On a small robot arm's turntable, this part holds a pivoting upper brace at a lean that is chosen when the arm is assembled. It stands on a flat disc, located by a 7.6 mm pilot that rises 1.6 mm into it and held by four M2 screws on a 16 mm circle; the pivot lies 33.5 mm above the disc. The upper brace's two legs have outer faces 99.4 mm apart, each with an M3 thread at the pivot and two more opposite each other on a 19 mm circle, the front one 25° above the horizontal through the pivot when that brace stands upright, and the arm tips the joint with 3.2 N·m; 300 are needed a year.

Two legs outside the upper brace and a web on the disc make a U, laser-cut and bent twice from 5052-H32, then black anodised. The legs stand 100 mm apart inside, which leaves 0.3 mm on each side for the upper brace to slip in.

The web is held only at its middle, so each half is twisted by 1.6 N·m. With 30 × 2 mm of section that gives 3 × 1600 / (30 × 2²) = 40 MPa of shear, equal to about 69 MPa in tension. In 1.5 mm it would be 123 MPa, nearly two thirds of yield, so I use 2 mm.

Each leg ends in a 15 mm radius about the pivot. Eight 3.4 mm holes on the 19 mm circle, 25° either side of each quarter, let the upper brace stand upright, lean 50° forward or lie level.

The model, in build123d:

```python
"""Lower brace. The origin is on the pivot's axis, midway between the legs; z runs along that axis, and x points down to the disc, whose face is at x = 33.5."""

import math
from build123d import *

T = 1.5
HEAVY = 2
M2_HOLE, M3_HOLE = 2.4, 3.4
CLINCH_HOLE = 4.2
GRID = 8  # radius of the circle of four M2 screws
CENTRE_HOLE = 8
SQUARE = [(a * GRID, b * GRID) for a in (-1, 1) for b in (-1, 1)]
HORN_HOLES = [(GRID, 0), (0, GRID), (-GRID, 0), (0, -GRID)]
BRACE_W = 30
BRACE_SPAN = 100
PIVOT_H = 33.5
LEAN_CIRCLE, LEAN_OFFSET = 19, 25


def polar(length, angle):
    return Vector(length * math.cos(math.radians(angle)), length * math.sin(math.radians(angle)))


def strip(*corners, t=T):
    """The section of bent sheet whose middle runs through the corners."""
    line = [Vector(c) for c in corners]
    ways = [(b - a).normalized() for a, b in zip(line, line[1:])]
    normals = [Vector(-w.Y, w.X) for w in ways]
    mitres = [normals[0], *((a + b) / (1 + a.dot(b)) for a, b in zip(normals, normals[1:])), normals[-1]]
    left, right = ([p + m * (side * t / 2) for p, m in zip(line, mitres)] for side in (1, -1))
    with BuildSketch() as section:
        Polygon(*right, *left[::-1], align=None)
        for k in range(1, len(line) - 1):
            inner, outer = (left, right) if ways[k - 1].cross(ways[k]).Z > 0 else (right, left)
            fillet(section.vertices().sort_by_distance(inner[k])[0], t)
            fillet(section.vertices().sort_by_distance(outer[k])[0], 2 * t)
    return section.sketch


def u_section(web, tips, span, t=T):
    """A U with its web's outer face at x = web, its legs to x = tips, and span between them."""
    x, y = web + math.copysign(t / 2, tips - web), span / 2 + t / 2
    return strip((tips, -y), (x, -y), (x, y), (tips, y), t=t)


def bracket_face(corner_hole):
    with BuildSketch() as face:
        Circle(CENTRE_HOLE / 2)
        with Locations(HORN_HOLES):
            Circle(M2_HOLE / 2)
        if corner_hole:
            with Locations(SQUARE):
                Circle(corner_hole / 2)
    return face.sketch


def brace_leg(reach, nuts=()):
    """A brace's leg: a pivot hole, and eight holes that set the lean; some may take clinch nuts."""
    with BuildSketch() as leg:
        Circle(BRACE_W / 2)
        Rectangle(reach + T, BRACE_W, align=(Align.MIN, Align.CENTER))
        with Locations((0, 0), *[polar(LEAN_CIRCLE / 2, k * 90 + s * LEAN_OFFSET) for k in range(4) for s in (-1, 1)]):
            Circle(M3_HOLE / 2, mode=Mode.SUBTRACT)
        if nuts:
            with Locations(nuts):
                Circle(CLINCH_HOLE / 2, mode=Mode.SUBTRACT)
    return leg.sketch


with BuildPart() as brace:
    extrude(Plane.XZ * u_section(PIVOT_H, -BRACE_W / 2 - 1, BRACE_SPAN, HEAVY), amount=BRACE_W / 2, both=True)
    extrude(brace_leg(PIVOT_H), amount=BRACE_SPAN, both=True, mode=Mode.INTERSECT)
    extrude(Plane.YZ.offset(PIVOT_H) * bracket_face(0), amount=-HEAVY, mode=Mode.SUBTRACT)

result = brace.part
```
